Design the gear on the motor shaft of a robot's first joint.
- Motor: 10 N m, 28 N m at peak, up to 4,500 rpm, reversing all day.
- Shaft, measured from the motor's flange: 22 mm diameter, with a 26 mm collar up to 20 mm and its end at 50 mm. A 6 mm key to DIN 6885 runs from 22 to 48 mm. An M8 end screw with a 34 mm washer must clamp the gear against the collar.
- Mate: a hardened spur wheel of 83 teeth, module 2, 20°, its axis 105 mm away. Its teeth lie from 34 to 50 mm.
- The gear runs in grease in a round room of 56 mm diameter.
- Make 60 a year.

Centres of 105 mm at module 2 leave 105 − 83 = 22 teeth. The tip diameter is 48 mm, 4 mm clear of the room's wall.

At peak the teeth carry 28 / 0.022 = 1,270 N. Over the wheel's 16 mm that is about 120 MPa at the root by Lewis. Steady reversing and a hardened mate call for hard flanks, so I take 16MnCr5, turned, broached, hobbed and case-hardened. The bore is ground afterwards, because hardening moves it.

The gear is 30.5 mm long and reaches from the collar to 0.5 mm beyond the shaft's end, so the washer clamps the gear and not the shaft. A plain hub of 33 × 1.5 mm bears on the collar. The teeth fill the other 29 mm and cover the wheel's full width. The keyway leaves more than 5 mm of steel under the tooth roots.

The model, in build123d:

```python
"""J1 pinion. The hub's face lies on z = 0, against the shaft's collar and 20 mm from the motor's flange; z points to the shaft's end."""

import math
from typing import NamedTuple
from build123d import *

class Plug(NamedTuple):
    """Keyed hybrid plug of a motor, for power, earth, brake and encoder."""

    thread: int
    outside: int
    length: int
    amps: int


class Motor(NamedTuple):
    """AC servo motor. The flange lies on z = 0, the shaft points to +z, the key to +x."""

    frame: int
    pilot: int
    circle: int
    screw: int
    flange: int
    stator: int
    brake: int
    encoder: int
    shaft: int
    shaft_length: int
    plug: Plug


def polar(radius, angle):
    return radius * math.cos(math.radians(angle)), radius * math.sin(math.radians(angle))


KEY = {12: (4, 2.5, 1.8), 19: (6, 3.5, 2.8), 22: (6, 3.5, 2.8), 24: (8, 4, 3.3)}  # DIN 6885: width, depth in the shaft and in the hub
LARGE_PLUG = Plug(40, 46, 56, 70)
LARGE_MOTOR = Motor(130, 110, 145, 8, 13, 150, 48, 36, 22, 50, LARGE_PLUG)
J1_MODULE = 2
J1_PINION_TEETH = 22
LARGE_GEAR = 30.5
GEAR_HUB, GEAR_COLLAR = 1.5, 1.5  # the hub's length, and its diameter in shaft diameters
BACKLASH = 0.05  # of the module, off each gear


def outline(plane, points, radius=0, inset=0):
    """Sketch of an anticlockwise polygon, drawn in by inset, with round corners."""
    points = [Vector(point) for point in points]
    inward = [(b - a).normalized().rotate(Axis.Z, 90) for a, b in zip(points, points[1:] + points[:1])]
    with BuildSketch(plane) as sketch:
        Polygon(*[p + (a + b) * inset / (1 + a.dot(b)) for p, a, b in zip(points, inward[-1:] + inward, inward)], align=None)
        if radius:
            fillet(sketch.vertices(), radius)
    return sketch.sketch


def oblong(x0, x1, y0, y1):
    return [(x0, y0), (x1, y0), (x1, y1), (x0, y1)]


def block(plane, points, height, radius=0, taper=0, inset=0, mode=Mode.ADD):
    """Extrudes a polygon along the plane's z."""
    extrude(outline(plane, points, radius, inset), height, taper=taper, mode=mode)


def spun(plane, profile, mode=Mode.ADD):
    """Revolves a closed profile of (diameter, z) about the plane's z."""
    with BuildSketch(Plane(plane.origin, plane.x_dir, -plane.y_dir)) as sketch:
        Polygon(*[(d / 2, z) for d, z in profile], align=None)
    revolve(sketch.sketch, Axis(plane.origin, plane.z_dir), mode=mode)


def disc(plane, outside, z0, z1, inside=0, mode=Mode.ADD):
    spun(plane, [(inside, z0), (outside, z0), (outside, z1), (inside, z1)], mode)


def tooth_outline(module, teeth):
    """Sketch of a 20 degree involute spur gear with a tooth on +x."""
    pitch, pressure = module * teeth / 2, math.radians(20)
    base, root, tip = pitch * math.cos(pressure), pitch - 1.25 * module, pitch + module

    def half_angle(radius):
        angle = math.acos(min(base / radius, 1))
        return math.degrees((math.pi / 2 - BACKLASH) / teeth + math.tan(pressure) - pressure - math.tan(angle) + angle)

    start = max(base, root)
    radii = (start, (2 * start + tip) / 3, tip)
    with BuildSketch() as sketch:
        with BuildLine():
            for k in range(teeth):
                at = 360 * k / teeth
                for side in (-1, 1):
                    ThreePointArc(*[polar(r, at + side * half_angle(r)) for r in radii])
                    if root < start:
                        Line(polar(root, at + side * half_angle(start)), polar(start, at + side * half_angle(start)))
                RadiusArc(polar(tip, at - half_angle(tip)), polar(tip, at + half_angle(tip)), -tip)
                Line(polar(root, at + half_angle(start)), polar(root, at + 360 / teeth - half_angle(start)))
        make_face()
    return sketch.sketch


def keyed_bore(shaft, z0, z1, keys=1):
    width, _, depth = KEY[shaft]
    disc(Plane.XY, shaft, z0, z1, mode=Mode.SUBTRACT)
    block(Plane.XY.offset(z0), oblong((1 - keys) * (shaft / 2 + depth), shaft / 2 + depth, -width / 2, width / 2), z1 - z0, mode=Mode.SUBTRACT)


module = J1_MODULE
teeth = J1_PINION_TEETH
shaft = LARGE_MOTOR.shaft
length = LARGE_GEAR

with BuildPart() as gear:
    extrude(Plane.XY.offset(GEAR_HUB) * tooth_outline(module, teeth), length - GEAR_HUB, dir=(0, 0, 1))
    disc(Plane.XY, GEAR_COLLAR * shaft, 0, GEAR_HUB)
    keyed_bore(shaft, 0, length)

result = gear.part
```
